A drone's slide-in battery has a tub that needs its upper half, closed for good. Measure from the tub's rim and its front face. The rim is 36 mm wide and 88.8 mm long with 1 mm walls, and has a step 0.5 mm wide and 0.15 mm deep along its inner half. The cells' top is at 2.2 mm and needs 2 mm above it for swelling; the drone's deck is at 5.4 mm. A contact block (10 x 6 mm) in front, and a USB-C socket (9.4 x 3.7 mm opening) and charge lamp (1.6 x 2 mm) behind, lie half above the rim. The lamp is 9.6 mm left of the middle, seen from behind; the other two are on the middle. The block has two flanges, 12 x 7.4 mm and 1.15 mm apart, one on each side of the front wall. A bulkhead 18 mm wide and 1 mm thick stands 10.3 mm back and reaches 3.2 mm up; crashing cells push it forward. The charge board's top is 1.65 mm below the rim and must not lift when the fin of the tub's latch, pressed far in, meets it from below, just ahead of the USB-C socket. Thumb and finger pull the pack by its last 7 mm. The case must not feed a flame. Yearly need: 50,000.

Swelling room and the deck leave 1.2 mm for the roof. I use 1 mm, which puts the outside at 5.2 mm, 0.2 mm below the deck. The material is flame-retardant PC-ABS, injection moulded.

Ultrasonic welding closes the case without screws, which would cost width beside the cells. A pointed ridge runs along the inner half of the rim, 0.44 mm wide at its root, 0.02 mm at its tip and 0.3 mm high. Its section of 0.069 mm² melts into the tub's step, which has room for 0.075 mm², and the lid sinks 0.15 mm onto the rim. A flat bead that fitted the step would have no point to melt. Four tongues reach 1.2 mm into the tub along its side walls and centre the lid across it while it is welded; the contact block's flanges hold the lid's front wall lengthwise.

Ribs inside do the holding. One stands just ahead of the bulkhead and props its top against the cells. Two press on the charge board's edges, and one backs the USB-C socket. Three notches in the rim form the upper halves of the openings. Ribs 0.5 mm high across the top and sides of the rear end give thumb and finger a grip; they lie outside the drone, so they don't rub on the deck.

The model, in CadQuery:

```python
"""Battery lid, as it lies in the drone: the tub's rim is at z = 29, its front face at y = -17.6, and +y points to the rear."""

import math
import cadquery as cq

RIB = 1
DRAFT = 0.7
CORNER_R = 0.6
ROOT_R = 0.4
PACK_HALF = 18
PACK_FRONT = -17.6
PACK_TAIL = 71.2
PACK_Z = (10.2, 34.2)
PACK_SEAM = 29
PACK_WALL = 1
GRIP_YS, GRIP_SIZE = (64.8, 66.6, 68.4), (1, 0.5)  # ribs on the end that stands out of the tail
WELD_STEP = (0.5, 0.15)
WELD_RIDGE = (0.44, 0.02, 0.3)  # widths at root and tip, and height: it melts into the step in the tub's rim
CELL_SIZE, CELL_Y, CELL_Z = (32, 53, 10), 20.3, PACK_Z[0] + PACK_WALL  # taped flat on the floor, with 2 mm over them to swell
BULKHEAD_HALF = 9
CHARGER_AT = (0, PACK_TAIL - 10.3, 26.35)
CHARGER_T = 1
CHARGE_LAMP, LAMP_WINDOW = (9.6, 6.4), (1.6, 2)
USB_SIZE = (9.4, 3.7)  # round a USB-C receptacle's shell, 8.94 x 3.26
PACK_SOCKET = (10, 6)


def outline(points, z=0.0, inset=0.0):
    """The closed wire through anticlockwise (x, y, corner radius) points, moved inward by inset."""
    corners = []
    for before, here, after in zip(points[-1:] + points[:-1], points, points[1:] + points[:1]):
        p = cq.Vector(here[0], here[1], z)
        a = (p - cq.Vector(before[0], before[1], z)).normalized()
        b = (cq.Vector(after[0], after[1], z) - p).normalized()
        half_turn = a.getAngle(b) / 2
        inward = cq.Vector(-a.y - b.y, a.x + b.x, 0).normalized()
        p = p + inward * (inset / math.cos(half_turn))
        if here[2]:
            r = here[2] - inset
            reach = r * math.tan(half_turn)
            corners.append((p - a * reach, p + inward * (r / math.cos(half_turn) - r), p + b * reach))
        else:
            corners.append((p,))
    edges = []
    for corner, following in zip(corners, corners[1:] + corners[:1]):
        if len(corner) == 3:
            edges.append(cq.Edge.makeThreePointArc(*corner))
        edges.append(cq.Edge.makeLine(corner[-1], following[0]))
    return cq.Wire.assembleEdges(edges)


def taper(height, draft=DRAFT):
    return abs(height) * math.tan(math.radians(draft))


def prism(points, z0, z1, inset=0.0, draft=DRAFT):
    """An outline at z0, drawn to z1 with draft."""
    wires = [outline(points, z0, inset), outline(points, z1, inset + taper(z1 - z0, draft))]
    return cq.Workplane(obj=cq.Solid.makeLoft(wires, True))


def rectangle(x0, x1, y0, y1, r=0.0):
    return [(x0, y0, r), (x1, y0, r), (x1, y1, r), (x0, y1, r)]


def rib(x0, x1, y0, y1, z0, z1, r=0.0, draft=DRAFT):
    """A block that has these sizes at its tip z0 and thickens toward its root z1."""
    return prism(rectangle(x0, x1, y0, y1, r), z0, z1, draft=-draft)


def web_x(x0, x1, y, tip, root, thick=RIB):
    """A rib that runs along x."""
    return rib(x0, x1, y - thick / 2, y + thick / 2, tip, root)


def both(part):
    return part.mirror("YZ", union=True)


PACK_PLAN = [
    (PACK_HALF, PACK_FRONT, 2),
    (PACK_HALF, PACK_TAIL - 0.8, 2),
    (0, PACK_TAIL, 120),
    (-PACK_HALF, PACK_TAIL - 0.8, 2),
    (-PACK_HALF, PACK_FRONT, 2),
]
CELL_FRONT = CELL_Y - CELL_SIZE[1] / 2
BULKHEAD = (CELL_FRONT - 1.1, CELL_Z + 2 * CELL_SIZE[2] + 1)  # y, top


def pack_windows():
    """The notches of the contact socket, the USB-C receptacle and the charge lamp, half in each half."""
    windows = cq.Workplane(origin=(0, PACK_FRONT + 0.25, PACK_SEAM)).box(PACK_SOCKET[0], 2.5, PACK_SOCKET[1])
    for x, (width, height) in ((0, USB_SIZE), (CHARGE_LAMP[0], LAMP_WINDOW)):
        windows = windows.union(
            cq.Workplane(origin=(x, PACK_TAIL, PACK_SEAM)).box(width, 4.2, height).edges("|Y").fillet(0.4)
        )
    return windows


def pack_half(z):
    """A tub from the seam to z."""
    tub = prism(PACK_PLAN, PACK_SEAM, z).faces(">Z").edges().fillet(1.2)
    room = prism(PACK_PLAN, PACK_SEAM, z - PACK_WALL, PACK_WALL).faces(">Z").edges().fillet(CORNER_R)
    for y in GRIP_YS:
        grip = rectangle(PACK_HALF - 1, PACK_HALF + GRIP_SIZE[1], y - GRIP_SIZE[0] / 2, y + GRIP_SIZE[0] / 2, 0.3)
        tub = tub.union(both(prism(grip, PACK_SEAM, z - 2, draft=0.5)))
    return tub.cut(room).cut(pack_windows())


def weld_bead(root, tip, height):
    """A bead along the inner half of the lid's rim, from its widths and height."""
    middle = PACK_WALL - WELD_STEP[0] / 2

    def side(sign):
        wires = [outline(PACK_PLAN, PACK_SEAM - z, middle - sign * width / 2) for z, width in ((0, root), (height, tip))]
        return cq.Workplane(obj=cq.Solid.makeLoft(wires, True))

    return side(1).cut(side(-1)).cut(pack_windows())


def bare_lid():
    root, inner = PACK_Z[1] - PACK_WALL + 0.3, PACK_HALF - PACK_WALL
    lid = pack_half(PACK_Z[1])
    for y in GRIP_YS:
        lid = lid.union(
            rib(-14, 14, y - GRIP_SIZE[0] / 2, y + GRIP_SIZE[0] / 2, PACK_Z[1] + GRIP_SIZE[1], PACK_Z[1] - 0.3, 0.3)
        )
    # tongues that locate it in the tub, a rib that props the bulkhead, and two that hold the charge board down
    for y in (-14, CHARGER_AT[1]):
        tongue = rib(inner - 0.9, inner - 0.1, y - 1.5, y + 1.5, PACK_SEAM - 1.2, root, draft=0.5).union(
            rib(inner - 0.5, PACK_HALF - 0.6, y - 1.5, y + 1.5, PACK_SEAM, root, draft=0.5)
        )
        lid = lid.union(both(tongue))
    lid = (
        lid.union(web_x(-BULKHEAD_HALF + 1.5, BULKHEAD_HALF - 1.5, BULKHEAD[0] - RIB - 0.1, BULKHEAD[1] - 1, root))
        .union(both(web_x(14.5, PACK_HALF - 0.6, CHARGER_AT[1] + 6, PACK_SEAM, root)))
        .union(both(web_x(14.5, 15.8, CHARGER_AT[1] + 6, CHARGER_AT[2] + CHARGER_T, PACK_SEAM)))
        # backs the receptacle, and so the board, against the latch's fin
        .union(web_x(-3, 3, PACK_TAIL - 5.7, PACK_SEAM + USB_SIZE[1] / 2 - 0.1, root))
    )
    # the long roots of the two middle ribs
    ceiling = PACK_Z[1] - PACK_WALL
    return (
        lid.edges(
            cq.selectors.BoxSelector(
                (-BULKHEAD_HALF, BULKHEAD[0] - 3, ceiling - 0.1),
                (BULKHEAD_HALF, PACK_TAIL - 4.5, ceiling + 0.1),
            )
        )
        .filter(lambda e: e.Length() > 2)
        .fillet(ROOT_R)
    )


# as moulded
result = bare_lid().union(weld_bead(*WELD_RIDGE))
```
